Under an inverter's power board lies an earthed steel floor. Live screw heads hang down between them, at up to 60 V from a battery that can feed 125 A through its fuse. We want a barrier on the floor, so that a loose screw or a strand of wire cannot bridge the gap.

From the board's centre:

- Board: 168 (x) by 174 (y), its underside 8.5 mm above the floor.
- Screw heads: they reach 4.1 mm below the board.
- Standoffs: six, 7.1 mm across, at x ±78.5 and y -81, 0 and 81. They are already in the floor when the barrier goes in.
- Free floor: x ±87, y ±92.

It carries no load but must stay flat in the fan's air stream, at about 50 °C, and in vans. 3,000 a year.

A barrier in an 8.5 mm gap must be thin, and must not flutter in the fan's air. Self-adhesive polyester film, 0.5 mm thick, insulates and stays flat on the floor without any fastener. It is die-cut in one stroke.

- *Gap.* The screw heads hang 4.4 mm above the steel. The film leaves 3.9 mm of air below them.
- *Outline.* At 171 x 178 mm it reaches 1.5 mm past the board at the sides and 2 mm at the ends, so no floor shows straight below the board's edge. It still keeps within the free floor.
- *Holes.* Six of 7.5 mm drop over the standoffs with 0.2 mm all round. That places the film before it sticks, and bares only a narrow ring of steel at each standoff.
- *Corners.* They are rounded to 2 mm.

The model, in CadQuery:

```python
"""Insulating sheet."""

import cadquery as cq

BOARD_CORNER = 2
POWER_HOLES = (157, 81, 2, 3)
FILM_SIZE, FILM_T, FILM_HOLE = (171, 178), 0.5, 7.5

result = (
    cq.Workplane("XY")
    .box(*FILM_SIZE, FILM_T, centered=(True, True, False))
    .edges("|Z")
    .fillet(BOARD_CORNER)
    .faces(">Z")
    .workplane(origin=(0, 0, FILM_T))
    .rarray(*POWER_HOLES)
    .hole(FILM_HOLE)
)
```
